Where a robot's cabinet steps up to the level of its arm, a post on each side carries the arm's plate, a door and a panel. We need 120 a year.

Heights are from the post's foot, which is welded to a 40 mm wide flat bar.
- Top: a flat bar, 40 mm wide and 12 mm thick, underside at 487 mm, welded on. It has a 14 mm hole on the post's axis for an antenna lead, which must come out toward the rear.
- Front face: a 40 mm square rail butts against it from 363 to 403 mm and is welded.
- Front face, on its centreline: M4 screws for two hinges at 52, 82, 312 and 342 mm, and for the panel at 427 and 467 mm.

The arm presses down with up to 1.2 kN. The door weighs about 2.5 kg. The frame is coated in an oven after welding.

A lead has to run down inside, and the neighbours are 40 mm wide, so square tube is the natural choice: S235, 40 x 40 x 2 mm, sawn to 487 mm.

The load hardly tests it. At the weakest section, through the 13 mm side hole, about 268 mm² remain, so 1.2 kN gives 4.5 MPa.

That side hole is in the rear face, 387 mm up. The antenna lead leaves through it.

A 2 mm wall holds fewer than three turns of an M4 thread, too few for a door. The six holes in the front face are therefore 6.1 mm, for blind rivet nuts that are set after coating. All holes are drilled in one jig, and the post serves either side.

The part in build123d (millimetres):

```python
"""Step post."""

from build123d import *

TOP_PLATE_Z = 287
TOP_PLATE_T = 8
ARM_PLATE_TOP = 822
ARM_PLATE_T = 20
TUBE = 40
TUBE_T = 2
SOLE_T = 8
HEAD_BAR_T = 12
STEP_SCREWS = (730, 770)
RIVET_HOLE = 6.1
VENT_D = 13
HINGE_ZS = (370, 630)
FRAME_Z = TOP_PLATE_Z + TOP_PLATE_T
DOWN = (Align.CENTER, Align.CENTER, Align.MAX)


def both(value):
    return (-value, value)


def drill(places, d, depth):
    with Locations(places):
        Cylinder(d / 2, depth, align=DOWN, mode=Mode.SUBTRACT)


TO_FRONT = Rot(90, 0, 0)
TO_REAR = Rot(-90, 0, 0)
POST_Z = FRAME_Z + SOLE_T
POST_TOP = ARM_PLATE_TOP - ARM_PLATE_T - HEAD_BAR_T


def step_post_holes():
    return [Pos(0, -TUBE / 2, z - POST_Z) * TO_FRONT for z in (*STEP_SCREWS, *(z + dz for z in HINGE_ZS for dz in both(15)))]


length = POST_TOP - POST_Z
holes = step_post_holes()

with BuildPart() as tube:
    with BuildSketch():
        RectangleRounded(TUBE, TUBE, 2 * TUBE_T)
        RectangleRounded(TUBE - 2 * TUBE_T, TUBE - 2 * TUBE_T, TUBE_T, mode=Mode.SUBTRACT)
    extrude(amount=length)
    drill([Pos(0, TUBE / 2, length - 100) * TO_REAR], VENT_D, TUBE_T)
    if holes:
        drill(list(holes), RIVET_HOLE, TUBE_T)

result = tube.part
```
